- Closes the wide neck of a 9 L bench container and keeps it tight on its side. It is opened and shut by hand, often in gloves.
- Datum: the neck's flat rim, 89.2 mm inside and 94 mm outside.
- Neck thread: 100 mm SP 400 buttress, one start, 5 per inch, from 3.5 to 18.5 mm below the rim. A 114 mm collar starts 20 mm below the rim.
- Soft gasket: 84 mm inside, 96 mm outside, 3 mm thick when free. It must be pressed 0.4 mm on the rim and must stay in the cap when the cap is off, without glue.
- Steel carrying eyes on two sides leave a circle of 119 mm. A hand passes above, so stay within 13 mm over the rim.
- Closing torque: 6.5 N·m.
- Splashed with water, 70% ethanol and dilute bleach, -20 to 80 °C.
- Yearly need: 20,000.

The gasket has to take all the closing force, so nothing else may land first. The cap is 23 mm high and its skirt ends 2.6 mm above the collar. The ceiling sits 2.6 mm over the rim, which presses the 3 mm gasket by 13%. At a pitch of 5.08 mm, that squeeze takes the last 28° of turn.

PP is stiff enough for the thread and stands ethanol and bleach. Plain PP turns brittle near 0 °C, so for -20 °C the grade must be an impact copolymer. It is injection moulded through the middle of the crown, with an unscrewing core for the thread.

A ring under the crown, 86.1 mm across, stretches the gasket by 2.5%, and barbs 0.2 mm high hold it without glue. An inner core draws first, so the ring can spring inward off the thread core.

The crown is 3 mm thick. For wet gloves there are 120 fine upright ribs. The widest point is the lower band, 108.5 mm.

The model, in CadQuery:

```python
"""Cap, crown up. z = 0 is the skirt's open end; with the cap shut, the neck's rim is at z = 17.4."""

import cadquery as cq

NECK_D = 100
CAP_D, CAP_H, CROWN, CAP_RIBS = 106.5, 23, 3, 120
GASKET_ID = 84
GASKET_T = 3
GASKET_STRETCH, GASKET_BARB = 1.025, 0.2  # over a barbed ring under the crown

r, bore, ceiling, ring = CAP_D / 2, NECK_D / 2, CAP_H - CROWN, GASKET_STRETCH * GASKET_ID / 2
under, barb = ceiling - GASKET_T, ring + GASKET_BARB
outline = (
    cq.Sketch()
    .polygon([
        (bore + 0.8, 0), (r + 1, 0), (r + 1, 2), (r + 0.2, 2.5), (r - 0.1, CAP_H), (0, CAP_H), (0, ceiling),
        (ring - 1.7, ceiling), (ring - 1.4, under - 1.5), (ring - 0.4, under - 1.5),  # ring that stretches the gasket
        (barb, under - 0.7), (barb, under - 0.2), (ring, under), (ring, ceiling - 0.8), (barb, ceiling),  # barb under the gasket
        (bore, ceiling), (bore, 0.8), (bore + 0.8, 0),
    ])
    .vertices(cq.selectors.NearestToPointSelector((r - 0.1, CAP_H, 0))).fillet(2)
    .reset()
    .vertices(cq.selectors.NearestToPointSelector((bore, ceiling, 0))).fillet(0.9)
    .reset()
    .vertices(cq.selectors.NearestToPointSelector((ring - 1.7, ceiling, 0))).fillet(0.9)
    .reset()
)
part = cq.Workplane("XZ").placeSketch(outline).revolve(360, (0, 0, 0), (0, 1, 0))

rib = cq.Solid.makeCone(0.9, 0.7, CAP_H - 5)
ribs = (
    cq.Workplane("XY", origin=(0, 0, 2))
    .polarArray(r, 0, 360, CAP_RIBS)
    .eachpoint(lambda loc: rib.moved(loc))
)

result = part.union(ribs)
```
